This plate joins the two forks of a 1000 kg stacker and is the wall that the pallet stops against. Sizes are from the truck's centre line and the floor, forks down. The forks are hollow channels 136 mm wide, centred at 202 mm on each side, from 28 to 88 mm high. Each brings 2.9 kN m to the plate's front. A tongue of the fork, 86 mm wide, and a 10 mm rib on each side of it must pass through to the back. Inside each fork, on the same centre, lies a fixed leg of the truck, 80 mm wide and from 19 to 81 mm high; it runs on through the plate's place to the mast, so the plate must come down over it. Behind are two carriage plates at 183 to 195 mm; a 650 mm wide bar lies on top, at 442 mm. A camera looks through at 150 mm height, with M4 screws 104 mm apart. Two sensors with M18 x 1 threads sit at 110 mm to each side, 105 mm high, a junction box with M4 screws 58 mm apart at 105 mm to one side, 165 mm high. A 4 mm lead leaves each fork at 143 mm, 68 mm high. Yearly: 300.

The forks' heel moment decides this shape. The plate backs the whole outline of each heel, so that the fork's walls and top can be welded to it, and its feet run down to the fork's lower edge at 28 mm. A stepped notch lets tongue and ribs through with 0.2 mm of play at the sides, so they reach the carriage behind and the plate isn't bent alone. The notch is open below for the leg, which keeps 3 mm from each rib and 2 mm from the tongue.

It is laser-cut from 6 mm S355, thick enough for 6 mm fillets. Only the fork's outer wall, flush with the plate's edge at 270 mm, has no ledge for a fillet; its end must be bevelled and butt-welded through its full 5 mm. One cut places both notches, so the forks' spacing needs no measuring at the welding jig.

Above the forks the outline widens to 650 mm under the top bar. A 270 × 160 mm window with 40 mm corners takes out 2 kg where little load passes. The camera looks through a 76 × 20 mm slot, the sensors screw into M18 x 1 threads, and the M4 holes are tapped. A rounded cut, 10 mm high, at the inner side of each notch lets the fork's lead out behind. Each shoulder also has a slanted slot.

The part in CadQuery (millimetres):

```python
"""Face plate. Each fork's tongue and ribs pass through a notch in its lower edge."""

import math
import cadquery as cq

TRACK = 202  # centre of each fork and leg
FORK_W = 136
FORK_H = 60
FORK_T = 5
FORK_Z = 88
FACE_T = 6
CARRIAGE_TOP = 442
SHOULDER = 325
SHOULDER_EDGE, SHOULDER_SLOT = ((TRACK + FORK_W / 2, 190), (SHOULDER, 405)), (9, 56, 17, 0.8)  # width, length, distance from the edge, place along it
RIB_T = 10
RIB_OFF = 43
FACE_FOOT, NOTCH_PLAY = (80, 125), 0.2  # the face plate runs down beside the ribs, and the forks are welded to it all round
PALLET_SWITCH_AT = (110, 105)  # it meets the cross board of an EN 13698-1 pallet, on the floor (100 to 122) and on the forks (88 to 110)
CAMERA_Z = 150
CAMERA_HOLES = 104
JUNCTION_AT = (105, 165)
JUNCTION_HOLES = 58
CONDUIT = (8, 1, 910)
CONDUIT_Z = 68
LEAD_HOLE = 10
SIDES = (-1, 1)


def span(middle, size):
    return middle - size / 2, middle + size / 2


def both_sides(half):
    """An outline completed by its mirror image across u = 0."""
    return [*half, *[(-p[0], *p[1:]) for p in half[::-1]]]


FORK_UNDER = FORK_Z - FORK_T
FORK_LOW = FORK_Z - FORK_H
CONDUIT_X = TRACK - FORK_W / 2 + FORK_T + CONDUIT[0] / 2

low, high = (cq.Vector(*p) for p in SHOULDER_EDGE)
wide, long, inset, share = SHOULDER_SLOT
way = (high - low).normalized()
slot, lean = low + (high - low) * share + cq.Vector(-way.y, way.x) * inset, math.degrees(math.atan2(way.x, way.y))

# a third number rounds that corner
outline = both_sides([(FACE_FOOT[0], FORK_Z, 20), (FACE_FOOT[1], FORK_LOW, 10), (low.x, FORK_LOW, 3), (low.x, low.y, 40), (high.x, high.y, 20),
                      (high.x, CARRIAGE_TOP)])
plate = cq.Workplane("XZ").polyline([p[:2] for p in outline]).close().extrude(FACE_T)
for x, z, *r in outline:
    if r:
        plate = plate.edges("|Y").edges(cq.selectors.NearestToPointSelector((x, -FACE_T / 2, z))).fillet(r[0])

for half, top in ((RIB_OFF, FORK_Z), (RIB_OFF + RIB_T, FORK_UNDER + NOTCH_PLAY)):
    plate = plate.pushPoints([(s * TRACK, top / 2) for s in SIDES]).rect(2 * (half + NOTCH_PLAY), top).cutBlind(FACE_T)

for s in SIDES:
    plate = plate.pushPoints([(s * slot.x, slot.y)]).slot2D(long, wide, 90 - s * lean).cutBlind(FACE_T)

plate = (
    plate
    # for the tip sensors' leads
    .pushPoints([(s * (CONDUIT_X + LEAD_HOLE / 2), CONDUIT_Z) for s in SIDES])
    .slot2D(2 * LEAD_HOLE, LEAD_HOLE)
    .cutBlind(FACE_T)
    # window
    .pushPoints([(0, 275)])
    .rect(270 - 2 * 40, 160 - 2 * 40)
    .offset2D(40)
    .cutBlind(FACE_T)
    .pushPoints([(0, CAMERA_Z)])
    .slot2D(76, 20)
    .cutBlind(FACE_T)
    .pushPoints([(s * PALLET_SWITCH_AT[0], PALLET_SWITCH_AT[1]) for s in SIDES])
    .circle(9)
    .cutBlind(FACE_T)
    .pushPoints([*[(x, CAMERA_Z) for x in span(0, CAMERA_HOLES)], *[(x, JUNCTION_AT[1]) for x in span(JUNCTION_AT[0], JUNCTION_HOLES)]])
    .circle(2)
    .cutBlind(FACE_T)
)

result = plate
```
